Two folding blades turn on upright bushes above a drone's motor. The bushes are held at the bottom by an aluminium holder, and your part holds them at the top.

Datum: the holder's top face, on the rotor's axis. The bushes are 4.96 mm across, stand at (±21, 0) and end 7.6 mm up. The blade roots are 12 mm across and, with their washers, fill the first 4.6 mm of height round each bush; they must stay free to turn. Two M3 screws pass down at (0, ±6.5) into the motor and clamp your part to the holder.

Each blade pulls outward with 590 N at 7,000 rpm. Its root lies just below halfway up, so count on half of that. Mass should be low and balanced. Outdoor use; 2,400 a year.

Each bush end brings 295 N, and the two ends pull against each other. A flat bar between them carries that: 3 mm of glass-filled nylon, moulded in a plain two-plate mould. At the bush hole it has about 21 mm² left, which makes 14 MPa.

The bar tapers from 21 mm wide at the middle to 12 mm at the ends. Under it a boss 29 mm long and 4.6 mm deep stands on the holder. It sets the height, so the screws clamp boss and holder and never the blade roots. It stops 6.5 mm short of each pivot, which lets a 6 mm root radius turn past.

A solid boss would sink as it cools and add weight. Two 8 mm holes, a 5 mm one on the axis and four small blind cores thin it out, symmetrically. The bush holes are 5.05 mm, a close slide over the bush.

The model, in CadQuery:

```python
"""Blade strap. Its boss stands on the holder between the blade roots. A folded blade meets it one way and the holder the other.

Here z = 0 is the underside of the bar, 4.6 mm above the holder's top face.
"""

import math
import cadquery as cq


def tan(degrees):
    return math.tan(math.radians(degrees))


DRAFT = 0.7
CLEAR_M3 = 3.4
BELL_TOP = 29
BLADE_PIVOT = 21
ROOT_R = 6
ROOT_THICK = 3.6
WASHER = 0.5
HOLDER_THICK = 5.5
STRAP_R = 10.5
STRAP_THICK = 3
STRAP_BOSS = 29
HOLDER_SCREWS, HOLDER_EYES, EYE_D = [(0, 6.5), (0, -6.5)], [(8.5, 0), (-8.5, 0)], 8
HOLDER_TOP = BELL_TOP + HOLDER_THICK
STRAP_Z = HOLDER_TOP + ROOT_THICK + 2 * WASHER
BLADE_BUSH = 5


def spindle(at, d, below, above):
    """An upright round hole that has draft both ways from the parting: tightest there."""
    slope = tan(DRAFT)
    return (
        cq.Workplane("XZ")
        .polyline([(0, below), (d / 2 - below * slope, below), (d / 2, 0), (d / 2 + above * slope, above), (0, above)])
        .close()
        .revolve(360, (0, 0), (0, 1))
        .translate((*at, 0))
    )


# The arms' straight sides touch the middle round at (mid_x, mid_y) and the end rounds at (end_x, end_y)
lean = math.acos((STRAP_R - ROOT_R) / BLADE_PIVOT)
mid_x, mid_y = STRAP_R * math.cos(lean), STRAP_R * math.sin(lean)
end_x, end_y = BLADE_PIVOT + ROOT_R * math.cos(lean), ROOT_R * math.sin(lean)
tip = BLADE_PIVOT + ROOT_R

bar = (
    cq.Workplane("XY")
    .moveTo(mid_x, -mid_y)
    .lineTo(end_x, -end_y)
    .threePointArc((tip, 0), (end_x, end_y))
    .lineTo(mid_x, mid_y)
    .threePointArc((0, STRAP_R), (-mid_x, mid_y))
    .lineTo(-end_x, end_y)
    .threePointArc((-tip, 0), (-end_x, -end_y))
    .lineTo(-mid_x, -mid_y)
    .threePointArc((0, -STRAP_R), (mid_x, -mid_y))
    .close()
    .extrude(STRAP_THICK, taper=2)
)

boss_x = STRAP_BOSS / 2
boss_y = (STRAP_R - boss_x * math.cos(lean)) / math.sin(lean)
boss = (
    cq.Workplane(cq.Plane(origin=(0, 0, 0), xDir=(1, 0, 0), normal=(0, 0, -1)))
    .moveTo(mid_x, -mid_y)
    .lineTo(boss_x, -boss_y)
    .lineTo(boss_x, boss_y)
    .lineTo(mid_x, mid_y)
    .threePointArc((0, STRAP_R), (-mid_x, mid_y))
    .lineTo(-boss_x, boss_y)
    .lineTo(-boss_x, -boss_y)
    .lineTo(-mid_x, -mid_y)
    .threePointArc((0, -STRAP_R), (mid_x, -mid_y))
    .close()
    .extrude(STRAP_Z - HOLDER_TOP, taper=DRAFT)
)

strap = bar.union(boss)
for at, d in zip([*HOLDER_EYES, (0, 0)], (EYE_D, EYE_D, 5)):
    strap = strap.cut(spindle(at, d, HOLDER_TOP - STRAP_Z, STRAP_THICK))

bores = (
    cq.Workplane("XY", origin=(0, 0, HOLDER_TOP - STRAP_Z))
    .rarray(2 * 5.2, 2 * 6.2, 2, 2)
    .circle(3.2 / 2)
    .extrude(STRAP_Z - HOLDER_TOP - 0.1, taper=1)
)
strap = strap.cut(bores)

strap = (
    strap.copyWorkplane(cq.Workplane("XY", origin=(0, 0, STRAP_THICK)))
    .pushPoints(HOLDER_SCREWS)
    .hole(CLEAR_M3)
    .pushPoints([(BLADE_PIVOT, 0), (-BLADE_PIVOT, 0)])
    .hole(BLADE_BUSH + 0.05)
)

result = strap
```
